A braking resistor needs a mounting inside a ventilated steel machine foot. It weighs 1.3 kg, sheds up to 400 W and has a flat base 220 x 80 mm, 3 mm thick, with four holes for M4 at 204 x 50 mm.

It is to stand on edge, its long side level. Its mounting face is upright and faces the near side wall, which has a service window opposite. Taking that face and the top of the steel floor as datums, the resistor's centre is 104 mm up. Its fins run lengthwise and reach 45 mm toward the side wall, which is 95 mm away. Behind the face, the lift motor leaves 95 mm free.

The screws must go in from the window side, with nobody able to hold a nut behind. Expect heat and powder dust. 200 a year.

An L of 5 mm S235, laser-cut and folded once, gives an upright face and a foot to weld to the floor. It is 220 mm long, like the resistor, so the whole base lies against steel that helps to carry heat away.

The upright is 144 mm high: 104 mm to the resistor's centre and 40 mm more to its top edge. The resistor's lower edge then stays 64 mm above the floor, so air can reach it from below. Its fins lie level, which hinders the rising air, so its temperature at full load is to be tested.

The foot turns away from the resistor and is 40 mm deep. It keeps the space under the fins open and leaves 55 mm to the motor.

Nobody can hold a nut behind, so the four M4 holes are tapped in the sheet. Five millimetres give about seven threads. The 1.3 kg alone would allow thinner sheet; the threads set the thickness. It is powder-coated together with the welded foot.

CAD program (CadQuery, mm):

```python
"""Resistor holder."""

import cadquery as cq

PLATE = 5
FOOT_FLOOR_T = 6
RESISTOR_AT, RESISTOR_L, RESISTOR_W, RESISTOR_SCREWS = (340, -130, 110), 220, 80, (204, 50)

middle = RESISTOR_AT[2] - FOOT_FLOOR_T
top = middle + RESISTOR_W / 2

# The bent sheet, with an inside bend radius of one thickness
holder = (
    cq.Workplane("YZ")
    .polyline([(0, top), (0, 0), (RESISTOR_W / 2, 0), (RESISTOR_W / 2, PLATE), (PLATE, PLATE), (PLATE, top)])
    .close()
    .extrude(RESISTOR_L / 2, both=True)
    .edges(cq.selectors.NearestToPointSelector((0, PLATE, PLATE)))
    .fillet(PLATE)
    .edges(cq.selectors.NearestToPointSelector((0, 0, 0)))
    .fillet(2 * PLATE)
)

# Resistor screw holes
screws = (
    cq.Workplane("XZ", origin=(0, PLATE, middle))
    .rarray(*RESISTOR_SCREWS, 2, 2)
    .circle(4 / 2)
    .extrude(PLATE)
)

result = holder.cut(screws)
```
